This piece joins a bought swivel caster to the end of a trolley's leg. With four on each trolley, 1,600 are needed a year. The datum is the stem's axis at the caster's top face. The stem is 3/4-10 and stands 57 mm up; its lock nut is 27 mm across flats and 22 mm high, and must be reached with a socket from above. The leg is a steel tube, 50.8 mm wide, whose square end lies 38 mm from the axis and spans 9.5 to 85.7 mm above the datum. One caster can carry 1.3 kN with its wheel 63.5 mm off the axis, so the stem is also bent. Dirt and water should stay off the nut.

The shape is a thick round cup with one flat side. Sawn from bar it would lose much of its steel as chips, and 1,600 a year pay for a pattern, so it is sand cast in weldable steel. Only the underside, which the nut clamps to the caster, the nut's seat and the holes are milled, and the boss is preheated before it is welded to the leg.

The flat side is 63 mm wide and 87 mm high, which leaves 6 mm beside the tube for a weld. From its edges two straight sides, 31.5 mm long, run into a round with a radius of 38 mm.

The floor is 28 mm thick. With the 22 mm nut on it, the stem still shows 7 mm of thread. The 20 mm hole clears the stem. Above, a 41 mm well leaves nearly 5 mm round the nut's corners for a socket, and a stock push-in plug closes it. The wall round the well is 17.5 mm thick.

The model, in FreeCAD:

```python
"""Caster boss."""

from math import acos, atan2, cos, degrees, radians, sin

import FreeCAD as App
import Part
from FreeCAD import Vector

HOLE_3_4 = 20
BOSS_R = 38
BOSS_FLAT = 63
BOSS_H = 87
BOSS_FLOOR = 28
BOSS_BORE = 41


def polar(origin, length, angle, across=0):
    """The point that lies a length along a direction, and so far to its left."""
    c, s = cos(radians(angle)), sin(radians(angle))
    return origin + Vector(length * c - across * s, length * s + across * c, 0)


def boss_outline():
    corner = Vector(-BOSS_R, BOSS_FLAT / 2, 0)
    touch = polar(Vector(0, 0, 0), BOSS_R, degrees(atan2(corner.y, corner.x) - acos(BOSS_R / corner.Length)))
    start = Vector(touch.x, -touch.y, 0)
    arc = Part.Arc(start, Vector(BOSS_R, 0, 0), touch).toShape()
    sides = Part.makePolygon([touch, corner, Vector(corner.x, -corner.y, 0), start])
    return Part.Wire([arc] + sides.Edges)


boss = Part.Face(boss_outline()).extrude(Vector(0, 0, BOSS_H))
boss = boss.cut(Part.makeCylinder(HOLE_3_4 / 2, BOSS_H))
boss = boss.cut(
    Part.makeCylinder(BOSS_BORE / 2, BOSS_H - BOSS_FLOOR, Vector(0, 0, BOSS_FLOOR))
)  # seat of the 3/4-10 stem nut

result = boss
Part.show(result)
```
